A mains lead about 8 mm thick is wound round two posts on the back of a cart, and this part keeps it from slipping off their outer ends. The posts are 36 mm across and 200 mm apart, and an M6 screw passes through each and clamps the part on. Midway between them, 140 mm apart on the same line, are two M6 screws with 10.5 mm heads that hold the channel behind; they should stay within reach. The channel's side walls stand 57 mm from that line on both sides, and the lead has to get in past them. People brush against it and pull on the lead. 400 a year.

It needs to overhang the posts enough to hold the lead, and still leave a way in. A width of 62 reaches 13 past each post, more than one thickness of lead, and leaves a gap of 26 to the channel's walls. At the ends, where the lead turns, it reaches 18 past the posts, which makes it 272 long. Full round ends have no corner to catch clothes or the lead.

I laser cut it from 3 mm S235 and leave it flat. The laser leaves sharp edges, which can cut a hand or the sheath of a mains lead that is pulled over them. So the outline is rounded by 0.5 mm on both faces, in an edge rounding machine after cutting. The two outer holes are 6.6 for the M6 screws. The two inner ones are 12, so that the channel's screws can be tightened, or taken out head and all, with the plate in place.

The model, in FreeCAD:

```python
"""Guard plate."""

import FreeCAD as App
import Part
from FreeCAD import Vector

CLEAR = {2: 2.4, 3: 3.4, 4: 4.5, 5: 5.5, 6: 6.6, 8: 9.0, 10: 11.0}
DOCK_PITCH = 200
DOCK_SCREWS = 140
DOCK_T = 3
GUARD = (272, 62)
ACCESS_D = 12
EDGE_R = 0.5  # a sharp edge can cut a hand or the lead's sheath

r = GUARD[1] / 2
y = GUARD[0] / 2 - r  # centres of the round ends
outline = Part.Wire([
    Part.LineSegment(Vector(r, -y, 0), Vector(r, y, 0)).toShape(),
    Part.Arc(Vector(r, y, 0), Vector(0, y + r, 0), Vector(-r, y, 0)).toShape(),
    Part.LineSegment(Vector(-r, y, 0), Vector(-r, -y, 0)).toShape(),
    Part.Arc(Vector(-r, -y, 0), Vector(0, -y - r, 0), Vector(r, -y, 0)).toShape(),
])
guard = Part.Face(outline).extrude(Vector(0, 0, DOCK_T))

# the outline on both faces, without the holes
guard = guard.makeFillet(EDGE_R, [e for e in guard.Edges if abs(e.CenterOfMass.z - DOCK_T / 2) > 1])

holes = []
for side in (-1, 1):
    holes.append(Part.makeCylinder(CLEAR[6] / 2, DOCK_T + 2, Vector(0, side * DOCK_PITCH / 2, -1)))
    holes.append(Part.makeCylinder(ACCESS_D / 2, DOCK_T + 2, Vector(0, side * DOCK_SCREWS / 2, -1)))
guard = guard.cut(holes)

result = guard
Part.show(result)
```
